Changing the router on a small CNC machine means taking off the front half of its mount, the part wanted here, 80 a year. It grips a 65 mm barrel against a fixed rear half whose front face passes through the barrel's axis. Four M4 nuts sit in that half, at ±39 mm across and ±17.5 mm from mid height, their near faces 8.8 mm behind the axis. Together the two halves must keep the barrel from slipping under 194 N along its axis. The barrel gets warm in use, and the plain cylinder is 90 mm long.

To squeeze the barrel, this half must never touch the other, so its back face stops 2 mm ahead of the axis. It is printed in ABS with the bore upright, which puts the pull of the screws along the layers.

Each M4 screw is drawn until its spring washer lies flat at 210 N. That gives 840 N of squeeze, and over two faces at a friction of 0.25 it holds 420 N, about twice the push. The spring washers also take up some of the creep that a warm barrel will cause.

The screw seats lie 23 mm ahead of the axis, in pockets open to the front, so an M4 × 40 reaches right through its nut. The front is a shallow arc with 8.5 mm of wall before the barrel. The height is 50 mm, and a 0.8 mm lead-in opens the top of the bore.

The part in CadQuery (millimetres):

```python
"""Clamp cap. Stands clear of the rear half, so that its four bolts squeeze the router.

The barrel's axis is z, the foot lies on z = 0 (mid height is z = 25), and the front is at -y.
"""

import math
import cadquery as cq

M4 = 4
CLEAR = {M4: 4.5}
WASHERS = {"Washer M4": (9, 4.3, 0.8)}  # outside, bore, thickness
ROUTER_D = 65
CLAMP_H = 50
CLAMP_HALF = 46
CLAMP_FRONT = 41
CLAMP_SPLIT = 2
CLAMP_BOLTS = (78, 35)
CLAMP_SEAT = 23
CLAMP_LEAD_IN = 0.8
CLAMP_PLAY = 0.3


def lead_in(d, z, size):
    """Chamfers the mouth of a bore about z, which opens upwards at z."""
    return cq.Solid.makeCone(d / 2 - size, d / 2 + size, 2 * size, pnt=cq.Vector(0, 0, z - 2 * size))


def clamp_bolts():
    return [(i * CLAMP_BOLTS[0] / 2, (CLAMP_H + k * CLAMP_BOLTS[1]) / 2) for i in (-1, 1) for k in (-1, 1)]


shoulder, counterbore = -CLAMP_SEAT - 2, WASHERS["Washer M4"][0] + 2 * CLAMP_PLAY

cap = (
    cq.Workplane("XY")
    .moveTo(-CLAMP_HALF, shoulder)
    .lineTo(-CLAMP_HALF, -CLAMP_SPLIT)
    .lineTo(CLAMP_HALF, -CLAMP_SPLIT)
    .lineTo(CLAMP_HALF, shoulder)
    .threePointArc((0, -CLAMP_FRONT), (-CLAMP_HALF, shoulder))
    .close()
    .extrude(CLAMP_H)
    .edges("|Z")
    .edges("<Y")
    .fillet(3)
)
cap = cap.cut(cq.Workplane("XY").circle(ROUTER_D / 2).extrude(CLAMP_H))
cap = cap.cut(cq.Workplane(obj=lead_in(ROUTER_D, CLAMP_H, CLAMP_LEAD_IN)))

# room for head and washers, with a roof that prints without support
r = counterbore / 2
corner, roof = r * math.sqrt(0.5), r * (math.sqrt(2) - 1)
seat = (
    cq.Workplane("XZ", origin=(0, -CLAMP_SEAT, 0))
    .moveTo(corner, corner)
    .threePointArc((0, -r), (-corner, corner))
    .lineTo(-roof, r)
    .lineTo(roof, r)
    .close()
    .extrude(CLAMP_FRONT)
)
for x, z in clamp_bolts():
    cap = cap.cut(seat.translate((x, 0, z)))

cap = cap.cut(cq.Workplane("XZ").pushPoints(clamp_bolts()).circle(CLEAR[M4] / 2).extrude(CLAMP_FRONT))

result = cap
```
